- Two of these pieces make one hand of a toy robot. Both hands are alike: 400,000 pieces a year, from one tool if possible.
- The hand turns endlessly about the forearm's axis and is never taken off.
- Datum: the forearm's end face, on that axis.
- The end wall is 2 mm thick with a 6.3 mm hole. The forearm closes round the hand from both sides.
- Behind the wall there is room to 7 mm from the datum. A rubber peg and a rib there bear on a round rim of 10.4 mm diameter, between 2.2 and 5.2 mm deep, to give friction.
- It holds a 20 g trinket by a handle up to 5 mm thick.
- A child pulls at the hand with 90 N.
- The hand may reach 25 mm in front of the datum.

I split the hand lengthwise, so that jaws and a headed peg mould together without slides. Each half has a 1.8 mm pin in one jaw and a socket in the other. Turned half round, the same piece is its own partner, and one tool serves all four. The halves are ABS and are cemented.

The peg is 6 mm across and passes the wall with 0.15 mm a side. Its 10.4 mm head can't follow through the hole. A straight 90 N pull puts 90 / 28 = 3.2 MPa on the peg; a pull across the jaws bends it far harder, and is to be tested.

The jaws form a C, 18.2 mm long and 27.4 mm high, with a 5.8 mm mouth for the trinket's handle. They don't open, which saves a hinge and a spring.

In the jaws each half is 4.3 mm thick. Channels 2 mm wide core out the jaws and stop short of pin and socket. A 21 mm disc covers the hole in the forearm's end.

CAD program (build123d, mm):

```python
"""Claw half. Two like halves make a claw: each has a pin in its upper jaw and a socket in its lower."""

import math
from functools import cache
from build123d import *

WALL = 2.0
DRAFT = 1.0
PLAY = 0.15  # a side, in moulded bearings and pockets
WRIST_R, WRIST_CONE, BALL_R, BALL_Y = 10.5, 4, 4.9, -5
CLAW_Y, CLAW_R, CLAW_SPREAD, CLAW_BAR, CLAW_HALF, CLAW_GAP = -11.4, 9.1, 4.6, 4.7, 4.3, 2.9
WRIST_PEG_R = 3
WRIST_HEAD_R = 5.2
WRIST_HEAD = 3.1
CLAW_PIN_D = 1.8
UNIT = {"x": Vector(1, 0, 0), "y": Vector(0, 1, 0), "z": Vector(0, 0, 1)}
sin = lambda degrees: math.sin(math.radians(degrees))
tan = lambda degrees: math.tan(math.radians(degrees))


def plane(axis, at):
    """The sketch plane across an axis; its coordinates are (y, z), (x, z) or (x, y)."""
    return {"x": Plane.YZ.offset(at), "y": Plane.XZ.offset(-at), "z": Plane.XY.offset(at)}[axis]


def inset(corners, by):
    """Corners (u, v) or (u, v, radius), anticlockwise, with every side moved inward."""
    if sum(a[0] * b[1] - b[0] * a[1] for a, b in zip(corners, corners[1:] + corners[:1])) < 0:
        corners = corners[::-1]
    moved = []
    for before, here, after in zip(corners[-1:] + corners[:-1], corners, corners[1:] + corners[:1]):
        p = Vector(*here[:2])
        a, b = (p - Vector(*before[:2])).normalized(), (Vector(*after[:2]) - p).normalized()
        p += Vector(-a.Y - b.Y, a.X + b.X) * (by / (1 + a.dot(b)))
        radius = here[2] - math.copysign(1, a.cross(b).Z) * by if len(here) > 2 and here[2] else 0
        moved.append((p.X, p.Y, radius if radius > 0.2 else 0))
    return moved


def outline(corners, by=0):
    """A sketch through corners, rounded where they have a radius."""
    corners, turns = inset(list(corners), by), []
    for before, here, after in zip(corners[-1:] + corners[:-1], corners, corners[1:] + corners[:1]):
        p, r = Vector(*here[:2]), here[2]
        a, b = (Vector(*before[:2]) - p).normalized(), (Vector(*after[:2]) - p).normalized()
        half = a.get_angle(b) / 2
        turns.append((p + a * (r / tan(half)), p + (a + b).normalized() * (r / sin(half) - r), p + b * (r / tan(half))) if r else (p,))
    edges = []
    for turn, following in zip(turns, turns[1:] + turns[:1]):
        if len(turn) == 3:
            edges.append(Edge.make_three_point_arc(*turn))
        if (turn[-1] - following[0]).length > 1e-6:
            edges.append(Edge.make_line(turn[-1], following[0]))
    return Face(Wire(edges))


def rect(u0, u1, v0, v1, r=0):
    return outline([(u0, v0, r), (u1, v0, r), (u1, v1, r), (u0, v1, r)])


def prism(sketch, axis, start, end, lean=0, edge=0):
    """A sketch extruded from start to end, narrowing by the draft angle, its far edge rounded."""
    way = UNIT[axis] * math.copysign(1, end - start)
    with BuildPart() as body:
        extrude(plane(axis, start) * sketch, amount=abs(end - start), dir=way)
        if lean:
            draft([f for f in body.faces() if abs(f.normal_at().dot(way)) < 0.5], Plane(UNIT[axis] * start, z_dir=way), lean)
        if edge:
            fillet(body.faces().sort_by(Axis((0, 0, 0), way))[-1].edges(), edge)
    return body.solid()


def half_space(axis, at, side):
    return prism(rect(-200, 200, -200, 200), axis, at, side * 200)


def turned(section, axis, at=(0, 0), arc=360):
    """A section of (radius, place along the axis) revolved about that axis through the point at."""
    across = {"x": UNIT["y"], "y": UNIT["x"], "z": UNIT["x"]}[axis]
    origin = plane(axis, 0).from_local_coords(at)
    with BuildPart() as body:
        revolve(Plane(origin, x_dir=across, z_dir=across.cross(UNIT[axis])) * outline(section), Axis(origin, UNIT[axis]), arc)
    return body.solid()


def peg(axis, at, start, end, d, lean=0):
    """A round boss or hole, d across at start, narrowing by the draft angle."""
    return turned([(0, start), (d / 2, start), (d / 2 - abs(end - start) * tan(lean), end), (0, end)], axis, at)


def ball(r, centre):
    return Solid.make_sphere(r, Plane(centre))


@cache
def claw_body():
    """The half at +x, about the middle of the wrist's face."""
    ring = lambda r: rect(CLAW_Y - r, CLAW_Y + r, -CLAW_SPREAD - r, CLAW_SPREAD + r, r)
    jaws = prism(ring(CLAW_R).cut(ring(CLAW_R - CLAW_BAR), rect(CLAW_Y - 20, CLAW_Y, -CLAW_GAP, CLAW_GAP)).face(), "x", 0, CLAW_HALF, DRAFT, 1.15)
    with BuildPart() as body:
        add(turned([(0, 0), (WRIST_PEG_R, 0), (WRIST_R, -0.4), (WRIST_R, -1.4), (4, -WRIST_CONE), (0, -WRIST_CONE)], "y"))
        add([ball(BALL_R, (0, BALL_Y, 0)), jaws])
        add(half_space("x", 0, 1), mode=Mode.INTERSECT)
    return body.solid()


mid, head = CLAW_R - CLAW_BAR / 2, WALL + PLAY
ring = lambda r: rect(CLAW_Y - r, CLAW_Y + r, -CLAW_SPREAD - r, CLAW_SPREAD + r, r)
pins = [(CLAW_Y, s * (CLAW_SPREAD + mid)) for s in (1, -1)]
channel = ring(mid + 1).cut(ring(mid - 1), rect(CLAW_Y - 20, CLAW_Y, -CLAW_GAP - 1.4, CLAW_GAP + 1.4), rect(CLAW_Y - 2, CLAW_Y + 2, -20, 20))
with BuildPart() as piece:
    add(claw_body())
    add(turned([(0, -1), (WRIST_PEG_R, -1), (WRIST_PEG_R, head - 0.05), (WRIST_HEAD_R, head + 0.07), (WRIST_HEAD_R, head + WRIST_HEAD), (0, head + WRIST_HEAD + 0.1)], "y")
        & half_space("x", 0, 1))
    add([prism(face, "x", 0, CLAW_HALF - 1.5, DRAFT) for face in channel.faces()] + [peg("x", (BALL_Y, 0), 0, 3, 4.4, 5)], mode=Mode.SUBTRACT)
    add(peg("x", pins[0], 0, -2, CLAW_PIN_D))
    add(peg("x", pins[1], 0, 2.6, CLAW_PIN_D + 0.05), mode=Mode.SUBTRACT)

result = piece.part
```
